One sealed bulkhead, please, for the front of a robot fish's rear hull. It keeps out 0.18 bar and carries the waist joint.

Datum: centre of the wet face, flush with the tube's end. Sides and angles are as seen from inside the hull, angles anticlockwise from the right. The PVC tube is bored 114.4 mm for 11.5 mm, then tapers over 3 mm to a 113 mm seat. It has 4.5 mm radial holes 8 mm in, at 45° and every 90°. Four steel inserts, M8 × 16, sit at 9 mm either side, 32 above and 17 below centre; they carry 7.8 N·m about the vertical. On a 46 mm radius come M10 × 1 fittings: charge socket and valve left and right, and three lead sockets at the bottom and 28° either side, each with a flat 4 mm from its centre that must face up. Inside, two frame strips 60 mm apart have holes 36 mm behind the datum, 12 above and below. Two M4 jacking screws, threaded through the 5 mm cap that lies on the wet face, on a 58 mm radius, at 20° and 200°, push the tube off.

Acetal takes up little water and cuts clean threads and seal grooves. The body is turned, then milled and drilled.

It is 30 mm thick and 112.7 mm across in the 113 mm seat. A groove 2.4 mm deep leaves 2.55 mm to the seat, which squeezes a 3 mm O-ring by about 14 % once it is stretched on. It starts 16 mm in, past the taper, so the ring works only on the seat. A 114.1 mm collar fills the mouth and takes the radial M4 screws.

At full torque the two inserts on one side pull with 7,800 / 18 / 2 = 217 N each. Each thread is 18 mm deep, and the drilled hole still stops 8 mm short of the dry face, so no water path opens.

The lead sockets pass D-shaped holes, 10.2 mm with a flat at 4.15 mm, which fix their direction. Valve and charge socket get M10 × 1 threads. A 12 mm hub with flats 60 mm apart takes the frame strips. Two 5 mm flutes in the rim clear the jacking screws.

The part in build123d (millimetres):

```python
"""Yoke bulkhead. z = 0 on the wet face and runs into the hull; y is up, x to the right as seen from inside."""

from math import cos, radians, sin
from types import SimpleNamespace as Sizes
from build123d import *

WAIST_AFT = 42
PITCH = {3: 0.5, 4: 0.7, 6: 1, 8: 1.25, 10: 1}  # M10 x 1 is the thread of sockets and valve
M4_THREAD = 9.5
PORT_THREAD = 12
FACE_THREAD = 12.5
TUBE_D = 120
LAND_D = 113
MOUTH_D = 114.4
RADIAL_Z = 8
RADIAL_ANGLES = (45, 135, 225, 315)
JACK_R, JACK_ANGLES, JACK_FLUTE, JACK_TRAVEL = 58, (20, 200), 5, 13  # flutes that clear the two M4 screws that jack against the tube's end
BULK_PLAY = 0.3
BULK_EDGE = 1
END_BULK_T = 30
COLLAR_D, COLLAR_L, COLLAR_STEP = MOUTH_D - BULK_PLAY, 11, (MOUTH_D - LAND_D) / 2
GROOVE_W = 4
HULL_GROOVE_DEPTH = 2.55
GROOVE_FAR = 14  # from the dry face to the groove's far flank
HUB_D, HUB_L, HUB_RECESS = 72, 12, 32
PORT_R = 46
PORT_SPREAD = 28
PORT_ANGLES = (270 - PORT_SPREAD, 270, 270 + PORT_SPREAD)  # plus, signals, minus
SERVICE_PORTS = [(-PORT_R, 0), (PORT_R, 0)]  # charge socket and relief valve
KEYED_FLAT = 4
D_HOLE, D_FLAT, D_CORNER, D_LAND, D_BORE = 10.2, KEYED_FLAT + 0.15, 1.5, 5, 10.5
INSERT_D = 8
INSERT_L = 16
INSERT_PROUD = 0.2
INSERT_THREAD = INSERT_L + 2
BIG = Sizes(length=65, width=30, height=48, corner=3.5, output=16, ears=80, holes=(73, 17), drop=12, ear_t=3, spline=8, teeth=18, tooth=0.5, spline_h=5, pilot=18)
POD_FLOOR = 7
POD_CORNER = 4
SERVO_ROOM = 1
SCREW_ROOM = 3.5
LEAD_ROOM = 3.5
LID_BOSS_Z = 12
WASHER_T = 1
SHAFT_PLAY = 0.03
YOKE_GAP = 4


def pod_sizes(servo, **own):
    """What a servo asks of its pod, lid and yoke."""
    middle, half_l, half_w = servo.output - servo.length / 2, servo.ears / 2 + 9, servo.width / 2 + 5
    floor = -servo.height - LEAD_ROOM
    return Sizes(servo=servo, journal=own["shaft"] - SHAFT_PLAY, middle=middle, half_l=half_l, half_w=half_w, front=middle - half_l, floor=floor, bottom=floor - POD_FLOOR,
                 room_l=servo.ears + 2 * SERVO_ROOM, well_l=servo.length + 2 * SERVO_ROOM, room_w=servo.width + 2 * SERVO_ROOM,
                 lid_screws=[(middle + a * (half_l - POD_CORNER), b * (half_w - POD_CORNER)) for a in (-1, 1) for b in (-1, 1)],
                 ear_top=servo.ear_t - servo.drop, ledge=-servo.drop - SCREW_ROOM, upper=LID_BOSS_Z + WASHER_T, lower=floor - POD_FLOOR - YOKE_GAP, **own)


WAIST_POD = pod_sizes(BIG, top=32, room_r=6.5, shaft=12, bearing=21, seal=22, boss=27, flange=28, pcd=21, web=WAIST_AFT - INSERT_PROUD, cable_z=-40, channel=(-51.5, 8),
                      web_holes=[(y, z) for y in (-9, 9) for z in (-49, 0)])
RAIL_Y = 30
RAIL_SCREW_Z = 12
UP, DOWN = (Align.CENTER, Align.CENTER, Align.MIN), (Align.CENTER, Align.CENTER, Align.MAX)
CUT = Mode.SUBTRACT


def polar(r, *angles):
    return [(r * cos(radians(a)), r * sin(radians(a))) for a in angles]


def facing(point, outward):
    """A place on a face, with z out of it."""
    return Location(Plane(point, z_dir=outward))


def disc(d, z0, z1, mode=Mode.ADD):
    with Locations((0, 0, min(z0, z1))):
        Cylinder(d / 2, abs(z1 - z0), align=UP, mode=mode)


def groove(root, outside, z0, width):
    with BuildSketch(Plane.XY.offset(z0)) as ring:
        Circle(outside / 2)
        Circle(root / 2, mode=CUT)
    extrude(ring.sketch, amount=width, mode=CUT)


def holes(places, d, depth, sink=0):
    """Holes down from each place; sink is the diameter of a 90 degree countersink."""
    with Locations(*places):
        Cylinder(d / 2, depth, align=DOWN, mode=CUT)
        if sink:
            Cone(d / 2, sink / 2, (sink - d) / 2, align=DOWN, mode=CUT)


def tapped(places, d, depth):
    """Blind threads, drilled three pitches deeper."""
    holes(places, d, depth)
    holes(places, d - PITCH[d], depth + 3 * PITCH[d])


def on(z, points):
    return [(x, y, z) for x, y in points]


def under(z, points):
    return [facing((x, y, z), (0, 0, -1)) for x, y in points]


def radial_places(z, r):
    return [facing((x * r, y * r, z), (x, y, 0)) for x, y in polar(1, *RADIAL_ANGLES)]


LEAD_PORTS = polar(PORT_R, *PORT_ANGLES)
JACKS = polar(JACK_R, *JACK_ANGLES)


def yoke_screws():
    return [(y, WAIST_POD.top + z) for y, z in WAIST_POD.web_holes]


def rail_places(thickness):
    return [facing((side * RAIL_Y, y, thickness + HUB_L / 2), (side, 0, 0)) for side in (-1, 1) for y in (-RAIL_SCREW_Z, RAIL_SCREW_Z)]


def bulkhead(seat, thickness, recess=HUB_L, recess_at=(0, 0)):
    with BuildPart() as head:
        disc(seat - BULK_PLAY, 0, thickness)
        chamfer(head.edges().filter_by(GeomType.CIRCLE), BULK_EDGE)
        groove(seat - 2 * HULL_GROOVE_DEPTH, TUBE_D, thickness - GROOVE_FAR, GROOVE_W)
        with BuildSketch(Plane.XY.offset(thickness)):
            Circle(HUB_D / 2)
            Rectangle(2 * RAIL_Y, HUB_D, mode=Mode.INTERSECT)
        extrude(amount=HUB_L)
        holes(on(thickness + HUB_L, [recess_at]), HUB_RECESS, recess)
        tapped(rail_places(thickness), 4, M4_THREAD)
    return head.part


def ports(points, thickness, thread=PORT_THREAD):
    """M10 x 1 for the charge socket and the valve, drilled on through."""
    holes(under(0, points), 10, thread)
    holes(under(0, points), 10 - PITCH[10], thickness)


def d_hole():
    with BuildSketch() as hole:
        Circle(D_HOLE / 2)
        with Locations((0, D_FLAT)):
            Rectangle(D_HOLE, D_HOLE, align=(Align.CENTER, Align.MIN), mode=CUT)
        fillet(hole.vertices().group_by(Axis.Y)[-1], D_CORNER)
    return hole.sketch


COLLAR_PLACES = radial_places(RADIAL_Z, COLLAR_D / 2)


def end_bulkhead(*recess):
    """Its collar fills the tube's mouth and takes the hull screws."""
    keyed = d_hole()
    with BuildPart() as head:
        add(bulkhead(LAND_D, END_BULK_T, *recess))
        disc(COLLAR_D, 0, COLLAR_L - COLLAR_STEP)
        with Locations((0, 0, COLLAR_L)):
            Cone(COLLAR_D / 2, COLLAR_D / 2 - COLLAR_STEP, COLLAR_STEP, align=DOWN)
        holes(under(0, JACKS), JACK_FLUTE, JACK_TRAVEL)
        ports(SERVICE_PORTS, END_BULK_T)
        with BuildSketch():
            with Locations(*LEAD_PORTS):
                add(keyed)
        extrude(amount=D_LAND, mode=CUT)
        holes(on(END_BULK_T, LEAD_PORTS), D_BORE, END_BULK_T - D_LAND)
        tapped(COLLAR_PLACES, 4, FACE_THREAD)
    return head.part


with BuildPart() as head:
    add(end_bulkhead())
    tapped(under(0, yoke_screws()), INSERT_D, INSERT_THREAD)

result = head.part
```
